A vertical slide is closed in front by a fixed cover, yet its saddle must carry a tool plate outside. Design the saddle; 200 a year. Datum: ball screw axis, y rearward, z = 0 at the tool plate's lower screws.

Behind, at y = -21: four guide blocks at x ±31, z -38 and 26, each with M3 threads ±10 across and ±7.5 along; and the nut's bracket, M4 threads at x ±12, z -14 and 2.

In front: the tool plate's back at y = -35, with 4.5 holes at x ±42, z 0 and 44, and slip holes for 3 mm dowels at x ±42, z 51.

Between them: the cover, x ±37, from y -30.5 forward. The housing's side walls are at x ±47.

A home flag with 3.4 holes at x -21 and -14, y -24.5, sits on the upper edge, z = 44. The tool presses with 295 N, reacting upward at x -8, y -72.

Only two slots, 10 mm wide, lead past the cover, so the saddle reaches through them with four posts 8 mm wide. That leaves 1 mm on either side. The posts end at y = -35 and carry M4 threads through their full 14 mm.

The press reaction acts 37 mm ahead of the posts' faces: 295 x 37 = 10.9 N m. Over the 44 mm between the screw rows that is about 250 N a pair. The upper posts run on to z = 55 to hold the two dowels, which put the tool plate back in line after service.

Behind the cover lies an 8 mm plate. The block screws have 5 mm of grip and heads sunk 3 mm, so nothing stands out into the 1.5 mm gap. Between the upper posts the plate stops at z = 44 and takes the flag's M3 threads in its edge.

Milled from 6061: front first, then the back faced flat for the blocks.

The model, in build123d:

```python
"""Z saddle."""

import math
from build123d import *

LEFT = (-1, 0, 0)
FRONT = (0, -1, 0)
DOWN = (0, 0, -1)
UP = (0, 0, 1)
BOTH = (-1, 1)
PITCH = {3: 0.5, 4: 0.7, 5: 0.8, 6: 1, 8: 1.25}
CLEARANCE = {3: 3.4, 4: 4.5, 5: 5.5, 6: 6.6}
COUNTERBORE = {3: 6.2, 4: 8, 5: 9.5}
HEAD_DOWEL = (3, 8, 5)
PRESS_FIT = 0.02
DOWEL_ROOM = 1.5
RAILS = {12: dict(high=8, pitch=25, top=13, gap=3, wide=27, long=34.7, holes=(15, 20), deep=3.5),
         15: dict(high=10, pitch=40, top=16, gap=4, wide=32, long=42.1, holes=(20, 25), deep=4)}  # miniature profile rails
FLAG_HOLES = (9, 16)
Z_FRONT = -33
Z_SEAT = -8
Z_RAIL_X = 31
Z_SENSOR_X = -30
Z_AT = 142
Z_BLOCKS = (-38, 26)
Z_SADDLE_T, Z_SADDLE_Z, Z_SADDLE_TOP, Z_EAR_X, Z_EAR_W, Z_EAR_Z = 8, (-56, 44), 55, 42, 8, (0, 44)
NUT_Z = -20


def seats(way, points):
    """Places on a joint face, z toward the screws' heads."""
    return [Plane(point, z_dir=way).location for point in points]


def lifted(places, by):
    return [place * Pos(0, 0, by) for place in places]


def within(frame, places):
    return [frame.inverse() * place for place in places]


def under(frames, places):
    return [frame * place for frame in frames for place in places]


def frame(origin, x, z):
    return Plane(origin, x_dir=x, z_dir=z).location


def block_seats(size):
    along, across = RAILS[size]["holes"]
    return [Pos(u * along / 2, v * across / 2, RAILS[size]["top"]) for u in BOTH for v in BOTH]


Z_SADDLE = Pos(0, 0, Z_AT)
Z_SADDLE_BACK = Z_SEAT - RAILS[12]["top"]
TOOL_BACK = Z_FRONT - 2
FLAG_SCREWS = seats(LEFT, [(0, y, 3.5) for y in FLAG_HOLES])
Z_BLOCK_PLACES = [frame((s * Z_RAIL_X, Z_SEAT, Z_AT + z), UP, FRONT) for s in BOTH for z in Z_BLOCKS]
Z_FLAG = frame((Z_SENSOR_X, Z_SADDLE_BACK, Z_SADDLE_Z[1]), DOWN, FRONT)
NUT_BRACKET_SCREWS = seats(FRONT, [(s * 12, Z_SADDLE_BACK, NUT_Z + z) for s in BOTH for z in (6, 22)])
TOOL_SCREWS = seats(FRONT, [(s * Z_EAR_X, TOOL_BACK, z) for s in BOTH for z in Z_EAR_Z])
TOOL_PINS = seats(FRONT, [(s * Z_EAR_X, TOOL_BACK, Z_SADDLE_TOP - 4) for s in BOTH])


def box(x0, x1, y0, y1, z0, z1, mode=Mode.ADD):
    with Locations(((x0 + x1) / 2, (y0 + y1) / 2, (z0 + z1) / 2)):
        Box(abs(x1 - x0), abs(y1 - y0), abs(z1 - z0), mode=mode)


def rod(d, z0, z1, places=(Pos(),), mode=Mode.ADD):
    with Locations(*lifted(places, (z0 + z1) / 2)):
        Cylinder(d / 2, abs(z1 - z0), mode=mode)


def bore(d, z0, z1, places=(Pos(),)):
    rod(d, z0, z1, places, Mode.SUBTRACT)


def tap(places, m, depth, through=False):
    """Threads under a joint face; a blind one is drilled on past its thread."""
    bore(m, 0, -depth, places)
    if not through:
        bore(round(m - PITCH[m], 1), 0, -depth - 1.6 * PITCH[m], places)


def clear(places, m, thickness, grip=None):
    """Clearance holes above a joint face, counterbored down to grip."""
    bore(CLEARANCE[m], 0, thickness, places)
    if grip:
        bore(COUNTERBORE[m], grip, thickness, places)


def dowel_seats(places, dowel, through=None):
    """Reamed holes under a joint face, which hold their dowels."""
    d, _, inside = dowel
    bore(d - PRESS_FIT, 0, -(through or inside + DOWEL_ROOM), places)


def area(x0, x1, y0, y1, mode=Mode.ADD, r=0):
    """A rectangle by its edges, used inside a BuildSketch."""
    with Locations(((x0 + x1) / 2, (y0 + y1) / 2)):
        RectangleRounded(abs(x1 - x0), abs(y1 - y0), r, mode=mode) if r else Rectangle(abs(x1 - x0), abs(y1 - y0), mode=mode)


def corners(sketch, points):
    return [v for v in sketch.vertices() if any(math.hypot(v.X - x, v.Y - y) < 0.01 for x, y in points)]


back, wide = Z_SADDLE_BACK, Z_EAR_X + Z_EAR_W / 2
with BuildPart() as saddle:
    with BuildSketch(Plane.XZ.offset(-back)) as outline:
        area(-wide, wide, Z_SADDLE_Z[0], Z_SADDLE_TOP)
        area(Z_EAR_W - wide, wide - Z_EAR_W, Z_SADDLE_Z[1], Z_SADDLE_TOP, Mode.SUBTRACT)
        fillet(corners(outline, [(s * (wide - Z_EAR_W), Z_SADDLE_Z[1]) for s in BOTH]), 3.5)
    extrude(amount=Z_SADDLE_T)
    for s in BOTH:  # four posts come out through the slots beside the cover
        for z0, z1 in ((Z_EAR_Z[0] - 7, Z_EAR_Z[0] + 7), (Z_EAR_Z[1] - 6, Z_SADDLE_TOP)):
            box(s * (wide - Z_EAR_W), s * wide, back, TOOL_BACK, z0, z1)
    clear(within(Z_SADDLE, under(Z_BLOCK_PLACES, block_seats(12))), 3, Z_SADDLE_T, 5)
    clear(NUT_BRACKET_SCREWS, 4, Z_SADDLE_T, 4)
    tap(TOOL_SCREWS, 4, back - TOOL_BACK, through=True)
    dowel_seats(TOOL_PINS, HEAD_DOWEL)
    tap(under([Z_FLAG], FLAG_SCREWS), 3, 6)

result = saddle.part
```
